Holds the lifting drive of a warehouse robot: a reducer on one side and a crank on the other.

- Datum: the crank's axis, and the plane of the reducer's flange.
- Reducer: pilot 90 mm, 5 long; flange 115 square, with four 9 mm holes on a 130 circle.
- The crank's bearing, 50 x 90 x 30.2, has its crank-side face 41 mm from the flange plane. The crank's arm sweeps past at 44; its hub there is 57 across.
- Below, a plinth has a slot 20 wide and 3 deep, its floor 89 mm under the axis, and in that floor four M10 threads 70 and 90 mm either side, 9.5 from the flange plane.
- A connecting rod pulls or pushes 6.5 kN horizontally along the slot, 65 mm from the flange plane.
- 75 mm is free above the axis.
- 1,500 a year; castings without cores.

The rod's force acts 56 mm outside the foot's middle, so it twists the upright by 6.5 kN × 0.056 m = 364 N m. A plate 116 mm wide and 18.5 thick takes that at about 31 MPa. Ductile iron bears this easily and casts to shape.

Bearing and reducer share one 90 mm bore, machined from the back in one set-up, so they line up without adjustment. The bore ends at 41 mm against a lip 2 mm thick, open to 83 mm for the crank's hub. The housing stops at 43, 1 mm short of the crank's arm.

The foot is 204 mm long and stands in the plinth's slot with 1.5 mm of play, so the four M10 screws hold the twist by friction. The outside narrows away from the flat back by 1.5°, and the cast bore widens that way, so the mould needs no core. Four M8 threads take the reducer. Back, bore, housing face, foot and screw seats are machined, and the rest is painted.

CAD program (CadQuery, mm):

```python
"""Reducer bracket."""

import cadquery as cq

HEAVY = 19.05
CLEARANCE = {3: 3.4, 4: 4.5, 5: 5.5, 6: 6.6, 8: 9, 10: 11}
SIDES = (1, -1)
LEAD_IN = 0.6
DRAFT = 1.5
CRANK_Z = 150
BRACKET_Z = 61
BRACKET_W = 116
BRACKET_L = 204
BRACKET_FOOT = 20
BRACKET_BORE = 90
BRACKET_PCD = 130
BRACKET_SCREWS = (-90, -70, 70, 90)
BRACKET_T = 18.5
HOUSING_D = 108
HOUSING_L = 43
HOUSING_SEAT = 41
HOUSING_LIP = 83


def bracket_casting(stock=0.0):
    """The reducer's bracket as cast, with so much stock on its back, its housing and its foot; at 0 the foot still has 1 mm below and above, to be cut off. It parts at its back."""
    drop, spare = CRANK_Z - BRACKET_Z, stock or 1
    w, l = BRACKET_W / 2, BRACKET_L / 2
    bottom, top = -drop - spare, BRACKET_FOOT - drop + spare
    plate = (
        cq.Workplane("XY", origin=(0, 0, -stock))
        .moveTo(-l, bottom)
        .lineTo(l, bottom)
        .lineTo(l, top)
        .lineTo(w + 3, top)
        .tangentArcPoint((-3, 3))
        .lineTo(w, w - 12)
        .tangentArcPoint((-12, 12))
        .lineTo(12 - w, w)
        .tangentArcPoint((-12, -12))
        .lineTo(-w, top + 3)
        .tangentArcPoint((-3, -3))
        .lineTo(-l, top)
        .close()
        .extrude(BRACKET_T + stock, taper=DRAFT)
    )
    housing = (
        cq.Workplane("XY", origin=(0, 0, BRACKET_T))
        .circle(HOUSING_D / 2)
        .extrude(HOUSING_L + stock - BRACKET_T, taper=DRAFT)
    )
    core = (
        cq.Workplane("XY", origin=(0, 0, -stock))
        .circle((HOUSING_LIP - 6) / 2)
        .extrude(HOUSING_L + 2 * stock, taper=-DRAFT)
    )
    return (
        plate.union(housing)
        .edges(cq.selectors.RadiusNthSelector(-1))
        .fillet(3)
        .cut(core)
    )


sole = BRACKET_Z - CRANK_Z

below_sole = cq.Workplane("XY").center(0, sole - 5).rect(2 * BRACKET_L, 10).extrude(BRACKET_T)

# the screws' seats
seats = (
    cq.Workplane("XY")
    .pushPoints([(s * (BRACKET_W / 2 + 30), sole + BRACKET_FOOT + 10) for s in SIDES])
    .rect(60, 20)
    .extrude(BRACKET_T)
    .edges("|Z")
    .fillet(4)
)

bore = (
    cq.Workplane("XZ")
    .polyline([
        (0, 0),
        (BRACKET_BORE / 2 + LEAD_IN, 0),
        (BRACKET_BORE / 2, LEAD_IN),
        (BRACKET_BORE / 2, HOUSING_SEAT),
        (HOUSING_LIP / 2, HOUSING_SEAT),
        (HOUSING_LIP / 2, HOUSING_L),
        (0, HOUSING_L),
    ])
    .close()
    .revolve(360, (0, 0), (0, 1))
)

flange_holes = (
    cq.Workplane("XY")
    .polarArray(BRACKET_PCD / 2, 45, 360, 4)
    .circle(8 / 2)
    .extrude(BRACKET_T)
)

foot_holes = (
    cq.Workplane("XZ", origin=(0, sole, HEAVY / 2))
    .pushPoints([(x, 0) for x in BRACKET_SCREWS])
    .circle(CLEARANCE[10] / 2)
    .extrude(-BRACKET_FOOT)
)

result = (
    bracket_casting()
    .cut(below_sole)
    .cut(seats)
    .cut(bore)
    .cut(flange_holes)
    .cut(foot_holes)
)
```
